A pallet truck's load roller turns on two 6204 bearings (20 mm bore, 14 mm wide) whose outer faces lie 46.5 mm to each side of the roller's middle. Its axle rests in 20 mm holes in two arm plates, 10 mm thick with inner faces at 49 mm, inside a fork whose walls stand at 74; it carries 4 kN and shocks from floor joints, must stay put without turning, and has to come out with simple tools when the roller is worn. Two go into each truck, 400 a year.

Half the load passes from each bearing to the plate beside it, over 14.5 mm between their middles: 2 kN x 14.5 mm = 29 N m. On a 20 mm axle that is only 37 MPa, so the bearings' bore sets the diameter and leaves plenty for shocks.

Hardened shafting is already round and close to size. It is cut to 119 mm, half a millimetre past each plate and well clear of the fork's walls. It is ground to 19.95 mm, so that bearings and plates slide on by hand.

Two 5 mm cross holes, 54 mm from the middle, lie in the centre of each plate's thickness. A spring pin through each one keeps the axle from turning and from moving sideways. Punching both out frees it, but between the fork's walls it can slide only 14.5 mm. So the roller is changed with the forks empty, raised and propped on blocks that take the weight off it: the axle's middle then lies 113 mm below the walls' lower edges, and it slides out sideways under them.

The model, in build123d:

```python
"""Roller axle."""

from build123d import *

SIDES = (-1, 1)
PLATE_T = 10
ARM_SHAFT_D = 20
PIN_PLAY = 0.05
ARM_GAP = 98
AXLE_LONG = 120


def rounded(corners):
    """A polygon from (x, y) or (x, y, radius)."""
    with BuildSketch(mode=Mode.PRIVATE) as outline:
        Polygon(*[c[:2] for c in corners], align=None)
        for c in corners:
            if len(c) == 3:
                fillet(outline.vertices().sort_by_distance((*c[:2], 0))[0], c[2])
    return outline.sketch if outline.face().normal_at().Z > 0 else Sketch([-outline.face()])


def turned(outside, inside=None, edge=0.5):
    """Half section about z from steps (diameter, from, to). Corners are chamfered, but not those of a groove."""
    def flank(steps, way):
        grooves = [k for k in range(1, len(steps) - 1) if way * steps[k][0] < min(way * steps[k - 1][0], way * steps[k + 1][0])]
        points = []
        for k, (d, z0, z1) in enumerate(steps):
            for z, along, other in ((z0, 1, k - 1), (z1, -1, k + 1)):
                proud = not 0 <= other < len(steps) or other not in grooves and way * (d - steps[other][0]) > 3 * edge
                corner = [(d / 2 - way * edge, z), (d / 2, z + along * edge)][::along] if proud and d else [(d / 2, z)]
                points += corner
        return points
    inside = inside or [(0, outside[0][1], outside[-1][2])]
    return Plane.XZ * rounded(flank(outside, 1) + flank(inside, -1)[::-1])


AXLE_PIN_X = ARM_GAP / 2 + PLATE_T / 2

with BuildPart() as axle:
    revolve(turned([(ARM_SHAFT_D - PIN_PLAY, -AXLE_LONG / 2 + 0.5, AXLE_LONG / 2 - 0.5)]), Axis.Z)
    with Locations(*[(0, 0, s * AXLE_PIN_X) for s in SIDES]):
        Cylinder(2.5, 2 * ARM_SHAFT_D, rotation=(90, 0, 0), mode=Mode.SUBTRACT)

result = axle.part
```
